Design the plate that hangs a rail gearbox under a robot carriage. Datum: the gearbox axis, x along the rail, y toward the rack, whose pitch line is at y = 54.

- **Gearbox:** sits on top, 115 mm square, pilot 110 mm and 12 mm high, four M8 threads 18 mm deep on a 130 mm circle, at 45°.
- **Carriage:** its underside meets our top face and has slots for M10 at (105, 75) and (190, 75), which let the plate slide ±2 mm.
- **Welded on top:** two cross bridges at x = 92 and 250, which join the plate to its twin beyond the trough, and a lug at (160, 2), whose jack screw pushes the plate away from the rack.
- **Twin plate:** held in the carriage's slots by two M10 at (105, -437) and (190, -437). The jack screw in its lug, also at x = 160, pushes both plates toward the rack.
- **Below:** a pinion guard on M6 at x = ±76, y = -40 and 30; a lubricating wheel's M10 axle at (122.5, 27).
- **Room:** a guide block at y = 99; a cable trough at y = -92.
- **Load:** 6,800 N along the rack, at its pitch line, 71 mm below our top face.

One per robot, 300 a year.

Everything here fastens at one level, from above or below, so a laser-cut S235 plate is enough. It measures 371 x 174 mm and reaches from y = -81 to 93. That keeps it 4 mm clear of the guide block when it is slid fully toward the rack.

The thickness is 15.88 mm. The 12 mm pilot then stays inside the plate, and the M10 carriage threads get 1.6 diameters, so no nuts are needed underneath. Those two screws, at about 25 kN each, hold 2 × 25 × 0.15 = 7.5 kN by friction. At the 6.8 kN peak the pinion also pushes the plate away from the rack, with 6.8 × tan 20° = 2.5 kN. The twin plate's jack screw takes that push, but 160 mm along the rail from the pinion, and the couple falls on the two pairs of M10, which are 512 mm apart. At worst our pair carries 6.8 × 491 / 512 + 2.5 × 160 / 512 = 7.3 kN. That is only just held, and tightening and friction scatter by far more than the 3% that is left. So our two M10 must be of class 10.9, on 300 HV washers: at about 36 kN each they hold 2 × 36 × 0.15 = 10.8 kN, nearly half as much again as the load. The drive must still not exceed its peak.

Only the outline is cut by laser. The 110 mm seat and all holes are bored and drilled after the bridges and the lug are welded on, because the weld heat would draw a finished seat out of place, and the pinion's mesh depends on it. The corners have a 16 mm radius.

The model, in OpenSCAD:

```openscad
/* Drive plate. The origin is on the floor under the robot's axis, and Z points up. The gearbox's axis stands at x = -840, y = 180.7,
and the plate's top face lies at z = 205.4. */

$fn = 192;
eps = 0.01;

SKIM = 2.5;  // is milled off the seats of the rail's beams; this plate stays as rolled
CLEAR_M8 = 9;
LEAD_IN = 0.5;
PINION_MODULE = 3;
RAIL_PINION_TEETH = 36;
FELT_PINION_TEETH = 18;
RACK_PITCH = PI * PINION_MODULE;
GAUGE = 620;
BEAM_W = 101.6;
BEAM_H = 152.4;
// height of the beams' underside above the floor, and of the edge that the guide lies against
BED_SEAT = 16.5;
GUIDE_SHOULDER = 3.5;
BEAM_LOW = BED_SEAT - SKIM;
BEAM_TOP = BEAM_LOW + BEAM_H - GUIDE_SHOULDER;
BEAM_IN = GAUGE / 2 - BEAM_W / 2 + SKIM;
BLOCK_H = 45;
RACK = 30;
BLOCK_SHOULDER = 2.5;
BOGIE_Z = BEAM_TOP + BLOCK_H - BLOCK_SHOULDER;
DRIVE = [-840, BEAM_IN - RACK + PINION_MODULE - PINION_MODULE * RAIL_PINION_TEETH / 2];
DRIVE_T = 15.88;
GEARBOX_PILOT = 110;
GEARBOX_CIRCLE = 130;
ARCH_W = 200;
FELT = [DRIVE[0] + 13 * RACK_PITCH, BEAM_IN - RACK + PINION_MODULE * (1 - FELT_PINION_TEETH / 2)];

// A bolt circle; it straddles the axes.
function circle_of(d, count, about = [0, 0]) =
    [for (k = [0 : count - 1]) let (angle = (k + 0.5) * 360 / count) about + d / 2 * [cos(angle), sin(angle)]];

function grid(us, vs) = [for (u = us, v = vs) [u, v]];

function around(centre, spots) = [for (spot = spots) centre + spot];

DRIVE_SCREWS = grid([-735, -650], [256]);
GEARBOX_SCREWS = circle_of(GEARBOX_CIRCLE, 4, DRIVE);
DRIVE_Z = BOGIE_Z - DRIVE_T;
GUARD_HALF = 64;
GUARD_SCREWS = around(DRIVE, grid([-GUARD_HALF - 12, GUARD_HALF + 12], [-40, 30]));
DRIVE_BACK = -926;
DRIVE_FRONT = -555;
DRIVE_SIDE = 274;
CORNER_R = 16;

// A rounded rectangle.
module oblong(u0, u1, v0, v1, r) {
    offset(r = r) offset(delta = -r)
        translate([u0, v0]) square([u1 - u0, v1 - v0]);
}

// Holes through the plate.
module holes(spots, d) {
    for (spot = spots)
        translate([spot[0], spot[1], DRIVE_Z - eps])
            cylinder(d = d, h = DRIVE_T + 2 * eps);
}

// A bore that fits, with a lead-in at the top.
module seat(spot, d) {
    holes([spot], d);
    translate([spot[0], spot[1], BOGIE_Z - LEAD_IN])
        cylinder(r1 = d / 2, r2 = d / 2 + LEAD_IN + eps, h = LEAD_IN + eps);
}

difference() {
    translate([0, 0, DRIVE_Z])
        linear_extrude(DRIVE_T)
            oblong(DRIVE_BACK, DRIVE_FRONT, ARCH_W / 2, DRIVE_SIDE, CORNER_R);

    seat(DRIVE, GEARBOX_PILOT);        // gearbox seat
    holes(GEARBOX_SCREWS, CLEAR_M8);   // gearbox screws
    holes(DRIVE_SCREWS, 10);           // bogie screws
    holes(GUARD_SCREWS, 6);            // guard screws
    holes([FELT], 10);                 // felt pinion's axle
}
```
